On a cable gland, this nut is turned with a 24 mm spanner at up to 4 N m to bend a ring of twelve plastic fingers inward onto a rubber sleeve, and it must not work loose in vibration. Heights count from the top of the gland's Tr 22 x 1.5 outside thread, which is 21.8 mm across and 9.9 mm long: the finger tips, 20.2 mm across with 0.9 mm rounded edges, stand at +10 mm, the sleeve's 15.2 mm rim at +11.5 mm, and a hexagon's face that ends the travel at -12 mm. From a start with 4 mm of thread engaged, 8 mm of travel must bring the fingers from 17.2 to about 9 mm across inside; a 13 mm cable passes through the open nut, whose top may then stand no higher than +21.5 mm, and 2,000,000 are made a year.

Bending the fingers takes a cone. At 33 degrees to the axis it narrows from 20.4 to 13.5 mm in 5.3 mm of height. A slimmer cone would need more travel; a blunter one would load the fingers more along their length.

The nut is injection moulded in PA6. Its 22 mm thread bore is 12.5 mm long, so it covers the whole outside thread at the stop. The teeth are formed in the tool, 20.5 mm across their crests. The cone is kept just inside that, so its core can draw out through the thread.

Two ribs 0.2 mm high run up the cone. They ramp over the fingers in tightening and catch their edges in loosening. A turning core would shear them off, so the cone's core must stand still while a threaded sleeve behind its head unscrews, and then draw straight out.

The skirt is 23.9 mm across flats at the rim, with 0.5 degree of draft. Each flat has two groups of five shallow flutes for grip by hand, open toward the dome so that the mould can leave them. The 13.5 mm cable hole has rounded edges. The nut is 20.5 mm high, so its top stands at +16.5 mm when open.

CAD program (CadQuery, mm):

```python
"""Cap nut. z = 0 is its open rim, which at the start stands 4 mm below the top of the gland's outside thread."""

import math
import cadquery as cq

FLATS, CORNERS = 23.9, 27  # a tenth under spanner size 24, ISO 272
DRAFT = 0.5
CAP_THREAD_D = 22  # trapezoidal, Tr 22 x 1.5
RUN_OUT = 0.2  # chamfer at the ends of the threads
CAP_H, SKIRT_H = 20.5, 14.4
SHOULDER, SKIRT_EDGE, MOUTH_EDGE = 0.8, 0.3, 0.1
DOME_D, DOME_BAND, DOME_DRAFT, TOP_D = 23.6, 1.2, 1.5, 18.8
HOLE_D, HOLE_L, HOLE_R = 13.5, 1.4, 0.5  # below its straight wall the hole runs on as the closing cone
FLUTES, FLUTE_FIRST, FLUTE_STEP, FLUTE_END = 5, 2.5, 0.7, 1.4
FLUTE_R, FLUTE_TOP_R, FLUTE_DEPTH, FLUTE_NOSE = 0.25, 0.35, 0.13, 0.8
CAP_THREAD_L = 12.5  # drawn plain and formed on a sleeve that unscrews, 20.5 across its crests
CONE_D, CONE_ANGLE = 20.4, 33  # the closing cone begins inside the thread's crests, so that its core draws straight out once the sleeve is clear
CONE_L = (CONE_D - HOLE_D) / 2 / math.sin(math.radians(CONE_ANGLE))
CONE_Z = CAP_H - HOLE_L - CONE_L * math.cos(math.radians(CONE_ANGLE))
CATCHES, CATCH_TURNED = 2, 60  # ratchet ribs up the cone
CATCH_H, CATCH_RAMP, CATCH_CREST, CATCH_FLANK = 0.2, 2, 0.4, 0.15


def slope(angle):
    return math.tan(math.radians(angle))


def flute():
    """One grip flute: it widens toward the dome and runs out in a point."""
    return (
        cq.Workplane("XZ")
        .polyline([(0, FLUTE_END), (FLUTE_R, FLUTE_END + FLUTE_NOSE), (FLUTE_TOP_R, SKIRT_H + 1), (0, SKIRT_H + 1)])
        .close()
        .revolve()
    )


def catch():
    """The ratchet rib on +x: its ramp rides over the heads in tightening, its steep flank meets a trailing edge in loosening."""
    foot = cq.Plane(cq.Location((CONE_D / 2, 0, CONE_Z), (0, -CONE_ANGLE, 0)))
    return (
        cq.Workplane(foot)
        .polyline([(CATCH_H, -CATCH_RAMP), (CATCH_H, CATCH_FLANK), (-CATCH_H, 0), (-CATCH_H, -CATCH_CREST)])
        .close()
        .extrude(CONE_L)
        .cut(cq.Workplane("XY").circle(HOLE_D / 2 + 0.05).extrude(CAP_H, both=True))
    )


bore, hole, dome, corner = CAP_THREAD_D / 2, HOLE_D / 2, DOME_D / 2, CORNERS / 2

# skirt: a hexagon with blunted corners and a conical shoulder
envelope = (
    cq.Workplane("XZ")
    .polyline([(0, 0), (corner - SKIRT_EDGE, 0), (corner, SKIRT_EDGE), (corner - SKIRT_H * slope(DRAFT), SKIRT_H - SHOULDER),
               (dome, SKIRT_H), (0, SKIRT_H)])
    .close()
    .revolve()
)
cap = (
    cq.Workplane("XY")
    .polygon(6, FLATS / math.cos(math.radians(30)))
    .extrude(SKIRT_H, taper=DRAFT)
    .intersect(envelope)
)

# two groups of flutes on each flat
leaning = flute().rotate((0, 0, 0), (0, 1, 0), -DRAFT).val()
flutes = (
    cq.Workplane("XY")
    .pushPoints([(FLATS / 2 + FLUTE_R - FLUTE_DEPTH, side * (FLUTE_FIRST + k * FLUTE_STEP))
                 for side in (1, -1) for k in range(FLUTES)])
    .eachpoint(lambda loc: leaning.moved(loc))
)
for k in range(6):
    cap = cap.cut(flutes.rotate((0, 0, 0), (0, 0, 1), 30 + 60 * k))

# dome
cap = cap.union(
    cq.Workplane("XZ")
    .moveTo(dome, SKIRT_H)
    .lineTo(dome - DOME_BAND * slope(DOME_DRAFT), SKIRT_H + DOME_BAND)
    .tangentArcPoint((TOP_D / 2, CAP_H), relative=False)
    .lineTo(0, CAP_H)
    .lineTo(0, SKIRT_H)
    .close()
    .revolve()
)

# thread, closing cone and cable hole
cap = cap.cut(
    cq.Workplane("XZ")
    .polyline([(0, 0), (bore + MOUTH_EDGE, 0), (bore, MOUTH_EDGE), (bore, CAP_THREAD_L), (CONE_D / 2, CAP_THREAD_L + RUN_OUT),
               (CONE_D / 2, CONE_Z), (hole, CAP_H - HOLE_L), (hole, CAP_H), (0, CAP_H)])
    .close()
    .revolve()
)
cap = cap.edges("%CIRCLE").filter(lambda e: abs(e.radius() - hole) < 0.01).fillet(HOLE_R)
for k in range(CATCHES):
    cap = cap.union(catch().rotate((0, 0, 0), (0, 0, 1), CATCH_TURNED + k * 360 / CATCHES))

result = cap
```
